- Closes the underside of a drone's hollow arm, supports the motor driver in it and guides the leads into the hinge.
- Datum: hinge axis, x toward the motor, heights up from the arm's lower face.
- Arm's channel: inner walls at y ±5.2, open below from the hinge on. A round cap, 20.7 mm wide, fills the end about x 109.
- Bosses in the channel at (23.8, 0) and (88.2, 0), 1.35 mm pilots, ends at height 2.7.
- Driver board, 1 mm thick, on edge along y 0 from x 27 to 85, lower edge at height 2.0.
- Nearer the hinge than x 17.3 the arm's underside steps up to height 2.7. A fixed rim passes 0.3 mm below it as the arm swings 120°.
- Leads up to 1.3 mm thick may drop out only within 8.4 mm of the axis.
- The arm carries the flight loads. Vibration up to 133 Hz, dry outdoor use.
- 200,000 a year.

Since the arm takes the loads, a 1.2 mm strip of PC-ABS is enough here, moulded in one piece with its fittings. It lies flush in the channel with 0.15 mm a side, and its far end is hollowed to follow the round cap.

The leads need the most care. If they sagged out of the neck they would be dragged over the fixed rim at each folding. So the cover's hinge end steps up and runs on as a 1 mm tongue at height 2.8, just above the neck's lower edge. It ends in an arc 8.4 mm from the axis, which leaves the leads one way out, beside the pin. The arc's edge is sloped.

Two small ribs, at x 29 and 83, hold the driver board up at 2.0 mm. Two towers meet the arm's bosses and take 1.7 mm screws, with the heads sunk below the surface that a hand grips.

The part in CadQuery (millimetres):

```python
"""Front arm cover. x and y count from the hinge axis, and the arm's lower face lies at z = 41."""

from math import radians, tan
import cadquery as cq

THIN_WALL = 1.2
RIB = 1.0
DRAFT, DEEP_DRAFT = 1.0, 0.6
PLAY = 0.15
SCREW_CLEAR, SCREW_BORE, SCREW_TOWER = 2.0, 3.5, 5.7
LENGTH, MOTOR_Y, SIDES, STEP = 109.0, 0.0, (-6.5, 6.5), 17.3
BOTTOM, NECK, LEAD_R = 41.0, 43.7, 8.4
ARM_WALL = 1.3
POD_R = 11.8
DRIVER_BOARD = (58, 12, 1.0)
DRIVER_FROM = 27.0
DRIVER_Z = 2.0


def slope(angle):
    return tan(radians(angle))


def block(x0, x1, y0, y1, z0, z1):
    return cq.Workplane("XY", origin=(x0, y0, z0)).box(x1 - x0, y1 - y0, z1 - z0, centered=False)


def post(x, y, d, z0, z1, draft):
    """A round post of diameter d at z0, which narrows towards z1."""
    high = abs(z1 - z0)
    cone = cq.Solid.makeCone(d / 2, d / 2 - high * slope(draft), high, cq.Vector(x, y, z0), cq.Vector(0, 0, z1 - z0))
    return cq.Workplane(obj=cone)


low, high = SIDES[0] + ARM_WALL + PLAY, SIDES[1] - ARM_WALL - PLAY
middle = sum(SIDES) / 2
start, inside = STEP + 0.2, BOTTOM + THIN_WALL
end = LENGTH - 8
cover_screws = [(DRIVER_FROM - 3.2, middle), (DRIVER_FROM + DRIVER_BOARD[0] + 3.2, middle)]

cover = (
    cq.Workplane("XY", origin=((start + end) / 2, middle, inside))
    .rect(end - start, high - low)
    .extrude(-THIN_WALL, taper=DRAFT)
    .cut(post(LENGTH, MOTOR_Y, 2 * (POD_R - ARM_WALL + 0.1), inside + 0.1, BOTTOM - 0.1, -DRAFT))
)

# A tongue closes the neck, so that the leads can leave it only within LEAD_R of the hinge axis
tongue = NECK + 0.1
cover = (
    cover
    .union(block(start, start + THIN_WALL, low, high, inside, tongue + RIB))
    .union(block(LEAD_R - 1.2, start + THIN_WALL, low, high, tongue, tongue + RIB))
    .cut(post(0, 0, 2 * LEAD_R, tongue - 0.1, tongue + RIB + 0.1, -30))
)

# Ribs under the driver board, RIB by 3 at the top
rib_high = BOTTOM + DRIVER_Z - (inside - 0.1)
spread = 2 * rib_high * slope(DRAFT)
for x in (DRIVER_FROM + 2, DRIVER_FROM + DRIVER_BOARD[0] - 2):
    cover = cover.union(
        cq.Workplane("XY", origin=(x, middle, inside - 0.1))
        .rect(RIB + spread, 3 + spread)
        .extrude(rib_high, taper=DRAFT)
    )

# Screw towers, each with a counterbore from below and the clearance hole beyond
seat = BOTTOM + 1.5
for x, y in cover_screws:
    cover = (
        cover
        .union(post(x, y, SCREW_TOWER, BOTTOM + 2.7, inside - 0.1, -DRAFT))
        .cut(post(x, y, SCREW_BORE, seat, BOTTOM - 0.1, -DEEP_DRAFT))
        .cut(cq.Workplane("XY", origin=(x, y, seat)).circle(SCREW_CLEAR / 2).extrude(BOTTOM + 3 - seat))
    )

result = cover
```
